This part closes the left or right side of a worktop made of 22 mm thick planks. The side is 495 mm long. The planks offer M6 threads at mid-thickness, 18 mm deep, the first 22.5 mm from the front end and five more at 90 mm steps.

Bought corner caps, 40 mm deep, finish both ends. Each pushes two flat pegs, 25 x 4 mm and 12 mm long, into the end of the edge: they start 3 mm out from the planks and lie 5 to 9 mm above and below mid-thickness.

The next worktop stands only 2 mm away, so nothing may protrude from the outer face. People lean on the outermost line with 500 N. We need 240 a year.

The corner caps set the depth at 40 mm, and their pegs want two flat hollows that run the full length. That is an extruded section, so a stock table-edge profile in 6063-T6 is sawn to 495 mm, then drilled and anodised.

The outer face has a T-slot 9 mm deep. The six screws go in through it: an 11 mm counterbore opens the slot's lips, and the heads sit on its floor, 3 mm below the face. That keeps the 2 mm gap to the neighbour free. A screw grips 31 mm of profile, so an M6 x 45 reaches 14 mm into the plank.

500 N at the rim makes 20 N m at the joint. The lower edge is the pivot. It is rounded by 1 mm, so it bears 10 mm below the screws, and they pull with 2 kN together. Even if the nearest two take it all, 1 kN each is light work for M6.

The part in CadQuery (millimetres):

```python
"""Side edge, stood on its front end: z runs along its length, x outward from the planks, and y through the thickness from its middle."""

import cadquery as cq

CLEARANCE = {3: 3.4, 4: 4.5, 5: 5.5, 6: 6.6, 8: 9, 10: 10.5}
COUNTERBORE = {4: 8, 5: 10, 6: 11, 8: 15}

DECK_SLOT = (8.2, 3, 15, 6, 10, 9)  # opening, lip, width, knee, floor, depth
DECK_T = 22
CELL = 45
WIDE_CELLS, NARROW_CELLS = 4, 3
EDGE_W = 40
EDGE_VOID = (3, 28, 5, 9)  # across from, to; height from, to
DECK_DEPTH = (2 * WIDE_CELLS + NARROW_CELLS) * CELL


def t_slot(slot, x, length):
    """A T-slot's cutter along z, opening toward +x at x."""
    opening, lip, width, knee, floor, depth = slot
    half = [
        (x, opening / 2),
        (x - lip, opening / 2),
        (x - lip, width / 2),
        (x - knee, width / 2),
        (x - depth, floor / 2),
    ]
    corners = half + [(px, -py) for px, py in reversed(half)]
    return cq.Workplane("XY").polyline(corners).close().extrude(length)


def edge_void(length):
    x0, x1, y0, y1 = EDGE_VOID
    return (
        cq.Workplane("XY")
        .center((x0 + x1) / 2, (y0 + y1) / 2)
        .rect(x1 - x0, y1 - y0)
        .extrude(length)
        .edges("|Z")
        .fillet(1)
    )


SIDE_SCREW_Z = [CELL * (2 * k + 0.5) for k in range(6)]
length = DECK_DEPTH
void = edge_void(length)

body = (
    cq.Workplane("XY")
    .box(EDGE_W, DECK_T, length, centered=(False, True, False))
    .edges("|Z")
    .fillet(1)
    .cut(t_slot(DECK_SLOT, EDGE_W, length))
    .cut(void)
    .cut(void.mirror("XZ"))
)

screw_holes = (
    cq.Workplane("YZ", origin=(EDGE_W, 0, 0))
    .pushPoints([(0, z) for z in SIDE_SCREW_Z])
    .circle(CLEARANCE[6] / 2)
    .extrude(-EDGE_W)
)
counterbores = (
    cq.Workplane("YZ", origin=(EDGE_W, 0, 0))
    .pushPoints([(0, z) for z in SIDE_SCREW_Z])
    .circle(COUNTERBORE[6] / 2)
    .extrude(-DECK_SLOT[-1])
)

result = body.cut(screw_holes).cut(counterbores)
```
